In a satellite's camera, a lens carriage slides a few millimetres to focus. Two rods guide it, and this is one of them. Heights are from the camera housing's mounting face.

- The housing's end wall is 8.2 mm thick, with a 6 mm hole through it. The rod is fixed here and must not reach the mounting face.
- A removable plate from 52 to 60 mm has a 6 mm hole that steadies the other end; nothing may stand out of it.
- Between them run two bronze bushes with 6 mm bores, dry, over ±2 mm.
- A spring presses the carriage sideways with 4 N. Launch adds 25 N.
- The rods stand 40 mm apart. The spring pushes at the lens's axis, parallel to the rods' plane and 40 mm from it.
- The lens must not move sideways by more than 0.01 mm under the spring.
- Twenty-four a year.

One rod needs two fits on the same nominal 6 mm, so I turn it from stainless bar and grind each length to its own size. The first 7.5 mm is 6.03 mm in diameter and presses into the housing with 0.03 mm of interference. The rest is 5.94 mm, which slides freely in the dry bushes and also slips into the plate's hole, so the plate can come off.

The rod is 59 mm long. Set 0.4 mm below the mounting face, it ends at 59.4 mm, just inside the plate. Both ends are chamfered to find their holes.

Stiffness is ample. The plate's hole leaves 0.03 mm of play all round, and until that closes the rod is held by the housing alone, with its load 22 mm out. As the spring pushes 40 mm beside the rods, each takes 4 N across their plane and 2 N along it. The 4 N bends a rod by 4 x 22³ / (3 x 193,000 x 61) = 0.0012 mm, and the 2 N by 0.0006 mm. Across their plane the two rods bend opposite ways, which turns the carriage, so the lens moves by 2 x 0.0012 + 0.0006 = 0.003 mm, of the 0.01 mm allowed. At launch, 29 N along the spring's line puts 29 N and 14.5 N on each rod, 32 N together, which gives 32 x 22 / 20.6 = 34 MPa.

The part in CadQuery (millimetres):

```python
"""Guide rod. z = 0 is its pressed end, 0.4 mm inside the housing's mounting face."""

import cadquery as cq

PIN_D = 6
PRESS = 0.03
GUIDE_L = 59
GUIDE_PLAY = 0.06


def turn(profile):
    """A body of revolution from a closed list of (diameter, z)."""
    return (
        cq.Workplane("XZ")
        .polyline([(d / 2, z) for d, z in profile])
        .close()
        .revolve(360, (0, 0), (0, 1))
    )


def make_guide_rod():
    return turn([
        (0, 0),
        (5, 0),
        (PIN_D + PRESS, 0.8),
        (PIN_D + PRESS, 7.5),
        (PIN_D - GUIDE_PLAY, 7.5),
        (PIN_D - GUIDE_PLAY, GUIDE_L - 0.5),
        (5, GUIDE_L),
        (0, GUIDE_L),
    ])


result = make_guide_rod()
```
